- Holds a spring plunger upright in a crane trolley. The plunger's pin rubs on the track's ceiling, so the trolley stays where it is left.
- Datum: the inner running face of the track, and the trolley's centre.
- Trolley: an upright steel plate 10 mm thick, with a notch in its top edge 25 mm wide, from 20.4 to 48.4 mm above the datum, and a relief under it, 17 mm wide and 12 mm deep.
- Plunger: M16 thread, 32 mm long, turned from above with a pronged key to set its force.
- The ceiling is at 52.8 mm; inside, the track is 57.8 mm wide.
- Loads: 70 N down from the pin and 18 N of drag along the track.
- Enclosed, but some dust gets in.
- 200 a year.

An M16 plunger can't be threaded into the edge of a 10 mm plate, so the plate needs a thicker piece at that spot. A length of 25 mm square S235 bar fills the notch exactly, stands 7.5 mm proud on both faces of the plate, and gives the welds a corner on each side.

It is sawn 28 mm long, the notch's depth, so its top is level with the plate and 4.4 mm below the ceiling. The M16 thread runs right through. That leaves 4.5 mm of wall at the thinnest place, ample for 70 N, and 28 mm of thread guides the plunger over most of its length while its height is set.

The thread is tapped after welding, as the heat would distort a finished one.

The model, in CadQuery:

```python
"""Drag boss, upright about the plunger's axis; z = 0 is its underside, 20.4 mm above the track's running face."""

import cadquery as cq

DRAG_W = 25
DRAG_H = 28
PLUNGER_M = 16

result = (
    cq.Workplane("XY")
    .rect(DRAG_W, DRAG_W)
    .circle(PLUNGER_M / 2)
    .extrude(DRAG_H)
)
```
